A packing robot's suction gripper hangs on a sprung rod that lets it rise by 12 mm when a packet is too high. With the top of the gripper's block as datum and the rod down, the block has a 16 mm bore 15 mm deep with a crosswise M5 screw 7 mm below the top; two plain bushes with a 16.08 mm bore guide the rod from 12 to 52 mm above it, a fixed 5 mm cross pin lies at 60 mm, and a 15 mm compression spring, 42 mm long when fitted, rests against a roof at 112 mm and pushes with 40 to 62 N. The pin must carry the hanging gripper and pass 7 N m of turning torque to it, with a payload of up to 5 kg, dry and near food, in 50 cells a year.

Bright ground bar already has the surface and the h8 tolerance that plain bushes want, so the plunger is 16 mm stainless 304 bar, and only its ends are turned. It ends 70 mm above the block, where the fitted spring begins.

The lowest 14 mm is turned to 15.95 mm to enter the block's bore, and an M5 thread through it takes the cross screw.

A single slot does two jobs. It is 5.05 mm wide, so the 5 mm pin turns the gripper with almost no play, and its upper end hangs on the pin when the rod is down. It is long enough for 13 mm of travel, 1 mm more than the stroke, so the pin never becomes the upper stop. At 7 N m the pin presses each half of the slot with roughly 7 / 0.0107 = 650 N.

The part in FreeCAD (millimetres):

```python
"""Gripper plunger."""

import FreeCAD as App
import Part
from FreeCAD import Vector

Y = Vector(0, 1, 0)
EASE = 0.05  # play of a spigot in its bore
PLUNGER_D, PLUNGER_SEAT, PLUNGER_LONG, PLUNGER_STROKE = 16, 14, 70, 12  # it gives way to a high packet
STEM_PIN = 5
STEM_PIN_Z = 60

PLUNGER_SLOT = STEM_PIN + EASE
PLUNGER_SLOT_Z = (STEM_PIN_Z - PLUNGER_STROKE - 1, STEM_PIN_Z - EASE / 2)


def make_gripper_plunger():
    """It stands in the block, whose top is at z = 0. It hangs by its slot on the fixed cross pin, which turns it."""
    seat = Part.makeCylinder((PLUNGER_D - EASE) / 2, PLUNGER_SEAT, Vector(0, 0, -PLUNGER_SEAT))
    plunger = seat.fuse(Part.makeCylinder(PLUNGER_D / 2, PLUNGER_LONG)).removeSplitter()
    ends = [
        e
        for e in plunger.Edges
        if isinstance(e.Curve, Part.Circle)
        and (abs(e.CenterOfMass.z + PLUNGER_SEAT) < 1e-4 or abs(e.CenterOfMass.z - PLUNGER_LONG) < 1e-4)
    ]
    plunger = plunger.makeChamfer(0.5, ends)

    r = PLUNGER_SLOT / 2
    low, high = PLUNGER_SLOT_Z
    y = -PLUNGER_D
    outline = Part.Wire([
        Part.LineSegment(Vector(r, y, low), Vector(r, y, high)).toShape(),
        Part.Arc(Vector(r, y, high), Vector(0, y, high + r), Vector(-r, y, high)).toShape(),
        Part.LineSegment(Vector(-r, y, high), Vector(-r, y, low)).toShape(),
        Part.Arc(Vector(-r, y, low), Vector(0, y, low - r), Vector(r, y, low)).toShape(),
    ])
    slot = Part.Face(outline).extrude(Y * (2 * PLUNGER_D))

    hole = Part.makeCylinder(5 / 2, PLUNGER_D, Vector(0, PLUNGER_D / 2, -PLUNGER_SEAT / 2), -Y)
    return plunger.cut(slot).cut(hole)


result = make_gripper_plunger()
Part.show(result)
```
